Between the lower body shell and the lid's rim, a delivery robot has an upright black belt that holds its cameras and rear controls. Heights are from the lower shell's top edge.

- Outline there: 770 x 504 mm. The front is bowed to 760 radius with 125 corners, the rear to 1,800 with 82 corners.
- The shell's wall is 2.7 thick. Its edge slopes down inward at 45°, starting 0.9 inside the outer face.
- A push-on seal with a 12 mm bulb sits on the belt's top edge, 94 up.
- Three round-ended camera housings, 123.6 x 37.6, centred 55 up: one in the middle of the front, one in each front corner looking 70° sideways.
- Five camera pods, 33.6 x 43.6 with 9 mm corners, 37 up: at the front 108 either side of the middle, in each flank 119 ahead of mid-length, at the rear 108 to the left.
- Rear controls: 22 mm threads 100 right and 160 left, 37 up; a 16 mm lock in the middle, 61 up.
- Sun and rain. 50 a year.

Black ASA keeps its surface in sunlight without paint. At 50 a year I vacuum-form the belt in a hollow tool and rout the openings afterwards, which also places them accurately on a wall that varies. The wall is 2.5 mm and leans out by 1° toward the top, so it leaves the tool.

Height and bonding are kept apart. A 45° joggle lands on the shell's sloped edge and sets the height. Below it the belt runs on for 15 mm inside the shell, to 20 mm under the shell's edge, with a 3 mm gap, which adhesive fills whatever the forming scatter.

The foot turns inward by 12 mm and stiffens an edge that would otherwise be floppy over 770 mm. Camera openings are 0.2 mm larger all round than the housings. The control holes are 22.5 and 16.5 mm.

The part in build123d (millimetres):

```python
"""Band: the upright belt. z is measured from the ground; the top edge of the lower shell, here called the tub, is at BAND_Z. The front is at -x, the left at -y."""

import math
from build123d import *

BAND_Z = 607
REACH, HALF = 385, 252
BOW = {-1: 760, 1: 1800}
CORNER = {-1: 125, 1: 82}
DRAFT = 1
GLUE_GAP = 3
TUB_WALL = 2.7
BAND_WALL = 2.5
BAND_LAP, BAND_TOP, BAND_FLANGE = 20, 701, 18
SEAT_LAND = 0.9  # the band sits on a 45 degree chamfer inside this land of the tub's edge
DEPTH_Z, DEPTH_WINDOW, DEPTH_ANGLE = 662, (124, 38), 70  # depth cameras; the angle places those in the front corners
POD_Z, POD_WINDOW, POD_SIDE_X, POD_END_Y = 644, (34, 44), -119, 108
STOP_Y, FREE_Y, PANEL_HOLE, RELEASE_HOLE = 100, -160, 22.5, 16.5  # stop button, brake release and the lock over the latch's release, in the rear of the band
LATCH_Z = 668
SIDES = (-1, 1)


def sin(a):
    return math.sin(math.radians(a))


def cos(a):
    return math.cos(math.radians(a))


def tan(a):
    return math.tan(math.radians(a))


def polar(r, a):
    return Vector(r * cos(a), r * sin(a))


def shifted(rows, by):
    """A line of rows (u, v) or (u, v, corner radius), moved to its left."""
    points = [Vector(row[:2]) for row in rows]
    ways = [(b - a).normalized() for a, b in zip(points, points[1:])]
    moved = []
    for row, point, before, after in zip(rows, points, ways[:1] + ways, ways + ways[-1:]):
        p = point + Vector(0, 0, 1).cross(before + after) * (by / (1 + before.dot(after)))
        moved.append((p.X, p.Y, *[r - math.copysign(1, before.cross(after).Z) * by for r in row[2:]]))
    return moved


def rounded_line(rows, plane=Plane.XY):
    with BuildLine() as line:
        if len(rows) > 2:
            FilletPolyline(*[row[:2] for row in rows], radius=[row[2] for row in rows[1:-1]])
        else:
            Line(*rows)
    return plane * line.wire()


def corner_of(end):
    """Centre of that end's corner on the +y side, and the angle at which it meets the bow."""
    angle = math.degrees(math.asin((HALF - CORNER[end]) / (BOW[end] - CORNER[end])))
    return Vector(REACH - BOW[end] + (BOW[end] - CORNER[end]) * cos(angle), HALF - CORNER[end]), angle


def plan(inset=0):
    """The body's outline, anticlockwise from the rear end of the -y side."""
    ends = []
    for end in (1, -1):
        centre, angle = corner_of(end)
        side = [centre + polar(CORNER[end] - inset, a) for a in (90, (90 + angle) / 2, angle)]
        ends.append([p * end for p in [*[Vector(p.X, -p.Y) for p in side], Vector(REACH - inset, 0), *side[::-1]]])
    edges = []
    for here, there in (ends, ends[::-1]):
        edges += [Edge.make_three_point_arc(*here[k:k + 3]) for k in (0, 2, 4)] + [Edge.make_line(here[-1], there[0])]
    return Wire(edges)


def swept(rows, outline):
    """The faces of a side, given as rows (inset, z, corner radius), swept round an outline."""
    path = outline()
    return Shell.sweep(rounded_line(rows, Plane(path.position_at(0), x_dir=(0, 1, 0), z_dir=(1, 0, 0))), path).faces()


def level(row, outline):
    return Pos(0, 0, row[1]) * outline(row[0])


def sewn(*faces):
    return Solid(Shell(faces)).fix().clean()


def bowl(rows, outline=plan):
    return sewn(*swept(rows, outline), *[Face(level(row, outline)) for row in (rows[0], rows[-1])])


def facing(point, normal):
    """A place whose z points along normal and whose x is level."""
    return Plane(point, x_dir=Vector(0, 0, 1).cross(Vector(normal)), z_dir=normal).location


def on_bow(end, y, inset, z):
    angle = math.degrees(math.asin(y / BOW[end]))
    p = Vector(REACH - BOW[end], 0) + polar(BOW[end] - inset, angle)
    return facing((end * p.X, p.Y, z), (end * cos(angle), sin(angle), 0))


def on_corner(end, side, angle, inset, z):
    p = corner_of(end)[0] + polar(CORNER[end] - inset, angle)
    return facing((end * p.X, side * p.Y, z), (end * cos(angle), side * sin(angle), 0))


def wall_inset(z):
    """Inset of the upright wall of tub and band."""
    return (BAND_Z - z) * tan(DRAFT)


def lap_inset(z):
    """Inset of the band's foot, inside the tub."""
    return wall_inset(z) + TUB_WALL + GLUE_GAP


def band_rows(top):
    foot, upper = BAND_Z - BAND_LAP, BAND_Z + SEAT_LAND
    lower = upper - TUB_WALL - GLUE_GAP
    joggle = [(inset, upper - inset, r) for inset, r in ((lap_inset(lower), 3), (wall_inset(upper), 3))]
    return [(2 * BAND_FLANGE, foot), (lap_inset(foot), foot, 6), *joggle, (wall_inset(top), top)]


def hollowed(rows, wall, outline=plan):
    """A bowl of one wall, open at the top."""
    inner = shifted(rows, -wall)
    return bowl(rows, outline).cut(bowl([*inner[:-1], (inner[-1][0], rows[-1][1] + 1)], outline))


DEPTH_PLACES = [on_bow(-1, 0, wall_inset(DEPTH_Z), DEPTH_Z), *[on_corner(-1, side, DEPTH_ANGLE, wall_inset(DEPTH_Z), DEPTH_Z) for side in SIDES]]
POD_PLACES = [*[on_bow(-1, side * POD_END_Y, wall_inset(POD_Z), POD_Z) for side in SIDES],
              *[facing((POD_SIDE_X, side * (HALF - wall_inset(POD_Z)), POD_Z), (0, side, 0)) for side in SIDES],
              on_bow(1, -POD_END_Y, wall_inset(POD_Z), POD_Z)]  # the rear one
STOP_PLACE, FREE_PLACE = [on_bow(1, y, wall_inset(POD_Z), POD_Z) for y in (STOP_Y, FREE_Y)]
RELEASE_PLACE = on_bow(1, 0, wall_inset(LATCH_Z), LATCH_Z)
POD_CORNER = 9

with BuildPart() as band:
    add(hollowed(band_rows(BAND_TOP), BAND_WALL))
    extrude(Face(Pos(0, 0, BAND_Z - BAND_LAP) * plan(BAND_FLANGE)), 10, dir=(0, 0, 1), mode=Mode.SUBTRACT)
    with BuildSketch(*DEPTH_PLACES):
        SlotOverall(*DEPTH_WINDOW)
    with BuildSketch(*POD_PLACES):
        RectangleRounded(*POD_WINDOW, POD_CORNER)
    with BuildSketch(STOP_PLACE, FREE_PLACE):
        Circle(PANEL_HOLE / 2)
    with BuildSketch(RELEASE_PLACE):
        Circle(RELEASE_HOLE / 2)
    extrude(amount=25, both=True, mode=Mode.SUBTRACT)

result = band.part
```
